- Holds one end of a toothed belt under a sliding arm and lets it be tensioned. Two per axis, 600 a year.
- Datum: the slider's outer end x = 0, the belt's back z = 0, z up.
- Belt: AT5, 25 wide, teeth up; web 1.5, teeth 1.2 high, 5 mm pitch. Worst pull 506 N; six teeth are needed to hold it.
- Arm: underside at z = 5, with a T-slot: mouth 8, lip 1.5, inside 22 x 3.
- An M4 x 16 screw through an end plate, along x at z = 6, pulls the slider outward and reaches up to 14 mm into it.
- A 3 mm clamp plate closes the belt in from below, with M3 screws at x = -8.5 and -18.5, y = ±16.
- Guide blocks on both sides: faces at y = ±21 up to z = 0, then sloping inward at 45 degrees.

The belt's pull passes through small teeth and an M4 thread, so this is C45 steel. It is milled: first the T-head and slopes, then the toothed side.

Six grooves at 5 mm pitch make it 29 mm long. Their floors lie 2.8 mm above the belt's back, 0.1 more than web and tooth together, so the teeth don't bottom. Ledges beside the belt stop the clamp where the web is squeezed by 0.1 mm, however hard the screws are turned. The clamp's threads go through these ledges, and the belt stays uncut.

The T-head is 21 mm wide and 2.4 mm thick, loose enough to slide in the arm's slot. The M4 thread runs just above the grooves, with 1.2 mm of steel between, and at 506 N its screw carries 506 / 8.8 = 58 MPa. The body is 38 mm wide, and its edges slope at 45 degrees to pass the guide blocks.

The model, in build123d:

```python
"""Tension slider. Hangs in the arm's lower T-slot with the belt's teeth in its grooves; its screw pulls it toward +x."""

import math
from build123d import *

PITCH = {2.5: 0.45, 3: 0.5, 4: 0.7, 5: 0.8, 6: 1.0}
TAP_DRILL = {2.5: 2.05, 3: 2.5, 4: 3.3, 5: 4.2, 6: 5.0}
SHAFT_Z = 83
ARM_BOTTOM = -11
TRACK_MOUTH = 8
TRACK_LIP = 1.5
TRACK_H = 3
TENSION_Z = -10
BELT_W = 25
BELT_PITCH = 5
BELT_WEB = 1.5
TOOTH_H = 1.2
TOOTH_TIP = 2.5
BELT_Z = 67
GRIP_TEETH, LAST_GROOVE, FIRST_RIDGE = 6, 1, 3
GROOVES = [-LAST_GROOVE - k * BELT_PITCH for k in range(GRIP_TEETH)]
SLIDER_L, SLIDER_W, SLIDER_EDGE, SLIDER_HEAD_W = FIRST_RIDGE - GROOVES[-1], 38, 1, 21
GROOVE_Z, GROOVE_FLANK = BELT_WEB + TOOTH_H + 0.1, 30  # the AT5 flank is 25 degrees
BED_W, BED_Z = BELT_W + 0.4, BELT_WEB - 0.1  # between the ledges; the belt's web is squeezed by a tenth
SLIDE_PLAY, SLIDER_TAP = 0.4, 15.5
TRACK_Z = SHAFT_Z + ARM_BOTTOM - BELT_Z
SLIDER_FOOT, SLIDER_HEAD = TRACK_Z - SLIDE_PLAY / 2, TRACK_Z + TRACK_LIP + SLIDE_PLAY / 2
SLIDER_H = TRACK_Z + TRACK_LIP + TRACK_H - SLIDE_PLAY
CLAMP_SCREW_Y = 16
CLAMP_SCREWS = [(x - BELT_PITCH / 2, s * CLAMP_SCREW_Y) for x in (GROOVES[1], GROOVES[3]) for s in (1, -1)]
BELOW = (Align.CENTER, Align.CENTER, Align.MAX)
ABOVE = (Align.CENTER, Align.CENTER, Align.MIN)


def face(origin, normal):
    """The plane at origin whose z is the outward normal; its x is the piece's x (y on an end face)."""
    return Plane(origin, x_dir=(0, 1, 0) if normal[0] else (1, 0, 0), z_dir=normal)


def drill(d, depth, lead_in=0.0):
    """A hole down from each current location, with a chamfer at its mouth."""
    Cylinder(d / 2, depth, align=BELOW, mode=Mode.SUBTRACT)
    if lead_in:
        Cone(d / 2 - lead_in, d / 2 + lead_in, 2 * lead_in, align=BELOW, mode=Mode.SUBTRACT)


def tap(m, depth):
    """A blind thread, drilled three pitches deeper."""
    drill(m, depth)
    drill(TAP_DRILL[m], depth + 3 * PITCH[m])


RIGHT = (1, 0, 0)


def belt_groove():
    """Takes one tooth of the belt; its ends are round where they run into the ledges."""
    flank = GROOVE_Z * math.tan(math.radians(GROOVE_FLANK))
    with BuildPart() as p:
        with BuildSketch(Plane.XZ):
            Trapezoid(TOOTH_TIP + 2 * flank, GROOVE_Z, 90 - GROOVE_FLANK, align=(Align.CENTER, Align.MIN))
        extrude(amount=BELT_W / 2, both=True)
        with GridLocations(0, BELT_W, 1, 2):
            Cylinder(TOOTH_TIP / 2, GROOVE_Z, align=ABOVE)
        with GridLocations(TOOTH_TIP, BELT_W, 2, 2):
            Cone(flank, 0, GROOVE_Z, align=ABOVE)
    return p.part


foot, neck, head = SLIDER_W / 2, TRACK_MOUTH / 2 - SLIDE_PLAY, SLIDER_HEAD_W / 2
half = [
    (BED_W / 2, BED_Z), (BED_W / 2, 0), (foot, 0), (foot, SLIDER_EDGE), (foot + SLIDER_EDGE - SLIDER_FOOT, SLIDER_FOOT),
    (neck, SLIDER_FOOT), (neck, SLIDER_HEAD), (head, SLIDER_HEAD), (head, SLIDER_H),
]
groove = belt_groove()
with BuildPart() as p:
    with BuildSketch(Plane.YZ):
        Polygon(*half, *[(-y, z) for y, z in half[::-1]], align=None)
    extrude(amount=-SLIDER_L)
    with Locations([(x, 0) for x in GROOVES]):
        add(groove, mode=Mode.SUBTRACT)
    with Locations([(x, y, SLIDER_H) for x, y in CLAMP_SCREWS]):
        drill(3, SLIDER_H)
    with Locations(face((0, 0, SHAFT_Z + TENSION_Z - BELT_Z), RIGHT)):
        tap(4, SLIDER_TAP)

result = p.part
```
